Pushrods of a model aircraft hook into this part, which turns with a servo's output shaft.

- Shaft: 25-tooth spline, 4.9 mm over the tips and 4.4 mm at the roots, from 0.2 to 3.8 mm above the servo's fixed collar. The collar has a 6.2 mm hole that should be covered against dust.
- A 2.0 mm screw with a 5.1 mm head holds the part down; its tip may go 5 mm into the shaft.
- Pushrod holes of 1.2 mm at radii of 6, 8.5 and 11 mm, in four directions at right angles.
- Loads at stall: 25 N at 11 mm or 46 N at 6 mm, across the arm.
- No free play on the spline, yet fitted and removed by hand.
- Outdoors, up to 60 °C. 100,000 a year.

Acetal suits a part that is pushed on a spline and has wire ends turning in its holes: it slides well and takes up little water. It is injection moulded, parted under the arms.

The arms are 1.5 mm thick and taper from the hub to a round tip at 13 mm. At the hub an arm is about 5.65 mm wide, so 25 N × 7.5 mm gives 24 MPa. Acetal yields at 67 MPa at room temperature but at about 40 MPa at 60 °C, so the arm holds with a factor of about 1.7 on a hot day. Rounded notches between the arms and four thin ribs tie them to the hub.

The hub is 7 mm across, which covers the 6.2 mm hole and leaves about 1.1 mm of wall round the spline. The socket is 0.04 mm tight on the diameter, a push fit without play, with a lead-in at its mouth. It is 3.5 mm deep and closed by a 1 mm web, which the screw's head clamps to the shaft. A low rim surrounds the head.

The part in CadQuery (millimetres):

```python
"""Horn. z = 0 is the hub's underside, 0.3 above the servo's fixed collar, and Z points away from the servo.
SPLINE_TOP, HORN_Z and HORN_TOP are heights over the servo's base, where the collar's top is at 30.0."""

from math import cos, pi, radians, sin, sqrt, tan
import cadquery as cq

LEAD_IN = 0.3
PLAY = 0.05  # enlarges the lead-in at the socket's mouth
SPLINE_TEETH = 25  # the 5 mm, 25-tooth spline of micro servos (B25T), not the 6 mm one of standard servos
SPLINE_D = 4.9
SPLINE_ROOT = 4.4
SPLINE_TOP = 33.8
SPLINE_GRIP = 0.04  # on the diameter: the horn is a push fit
HORN_ARMS = 4
HORN_Z, HORN_TOP, ARM_T = 30.3, 34.8, 1.5
ARM_REACH, ARM_TIP_R, ARM_TAPER, ARM_NOTCH_R, ARM_EDGE = 13.0, 1.95, 6.5, 1.2, 0.15
HORN_HOLES, HORN_HOLE_D = (6.0, 8.5, 11.0), 1.2
HUB_D, RIM_BORE, RIM_H, RIM_FOOT = 7.0, 5.8, 0.9, 0.15
HORN_RIB_W, HORN_RIB_R, HORN_RIB_DROP = 0.6, 4.4, 2.2
HORN_SCREW_HOLE = 2.2


def polar(r, angle):
    return (r * cos(angle), r * sin(angle))


def spline_outline(play):
    pitch = 2 * pi / SPLINE_TEETH
    tooth = ((SPLINE_ROOT, -0.4), (SPLINE_D, -0.1), (SPLINE_D, 0.1), (SPLINE_ROOT, 0.4))
    return [polar((d + play) / 2, (k + at) * pitch) for k in range(SPLINE_TEETH) for d, at in tooth]


def cove(r, x, z):
    """The section of a blend at the foot of a wall, which stands on the left of (x, z)."""
    mid = r * (1 - sqrt(0.5))
    return (
        cq.Workplane("XZ")
        .moveTo(x - r, z)
        .lineTo(x + r, z)
        .threePointArc((x + mid, z + mid), (x, z + r))
        .lineTo(x - r, z + r)
        .close()
    )


top = HORN_TOP - HORN_Z
under = top - ARM_T
tip, taper = ARM_REACH - ARM_TIP_R, radians(ARM_TAPER)
touch = (tip + ARM_TIP_R * sin(taper), ARM_TIP_R * cos(taper))
notch = (touch[1] + touch[0] * tan(taper)) / (1 + tan(taper))
arm = (
    cq.Workplane("XY", origin=(0, 0, under))
    .moveTo(*touch)
    .lineTo(notch, notch)
    .lineTo(0, 0)
    .lineTo(notch, -notch)
    .lineTo(touch[0], -touch[1])
    .threePointArc((ARM_REACH, 0), touch)
    .close()
    .extrude(ARM_T)
)
horn = arm
for k in range(1, HORN_ARMS):
    horn = horn.union(arm.rotate((0, 0, 0), (0, 0, 1), k * 360 / HORN_ARMS))
horn = (
    horn.edges("|Z")
    .filter(lambda e: abs(abs(e.Center().x) - abs(e.Center().y)) < 1e-3)
    .fillet(ARM_NOTCH_R)
)
horn = horn.faces(">Z").edges().fillet(ARM_EDGE)

# hub, rim with the blend at its foot, and the four ribs between the arms
horn = horn.union(cq.Workplane("XY").circle(HUB_D / 2).extrude(top + RIM_H))
horn = horn.faces(">Z").edges().fillet(ARM_EDGE)
horn = horn.union(cove(RIM_FOOT, HUB_D / 2, top).revolve(360, (0, 0, 0), (0, 1, 0)))
rib = (
    cq.Workplane("XZ")
    .polyline([
        (HUB_D / 2 - ARM_EDGE, under - HORN_RIB_DROP),
        (HORN_RIB_R, under),
        (HORN_RIB_R, top),
        (HUB_D / 2 - ARM_EDGE, top + RIM_H - ARM_EDGE),
    ])
    .close()
    .extrude(HORN_RIB_W / 2, both=True)
)
for k in range(HORN_ARMS):
    horn = horn.union(rib.rotate((0, 0, 0), (0, 0, 1), (k + 0.5) * 360 / HORN_ARMS))
horn = horn.cut(cq.Workplane("XY", origin=(0, 0, top)).circle(RIM_BORE / 2).extrude(RIM_H))

# linkage holes, screw hole, and the splined socket with its lead-in
for r in HORN_HOLES:
    horn = horn.cut(
        cq.Workplane("XY").polarArray(r, 0, 360, HORN_ARMS).circle(HORN_HOLE_D / 2).extrude(top + RIM_H)
    )
horn = horn.cut(cq.Workplane("XY").circle(HORN_SCREW_HOLE / 2).extrude(top + RIM_H))
horn = horn.cut(cq.Workplane("XY").polyline(spline_outline(-SPLINE_GRIP)).close().extrude(SPLINE_TOP - HORN_Z))
lead_in = cq.Solid.makeCone(SPLINE_D / 2 + 2 * PLAY, SPLINE_ROOT / 2 - PLAY, LEAD_IN + PLAY)
horn = horn.cut(cq.Workplane(obj=lead_in))

result = horn
```
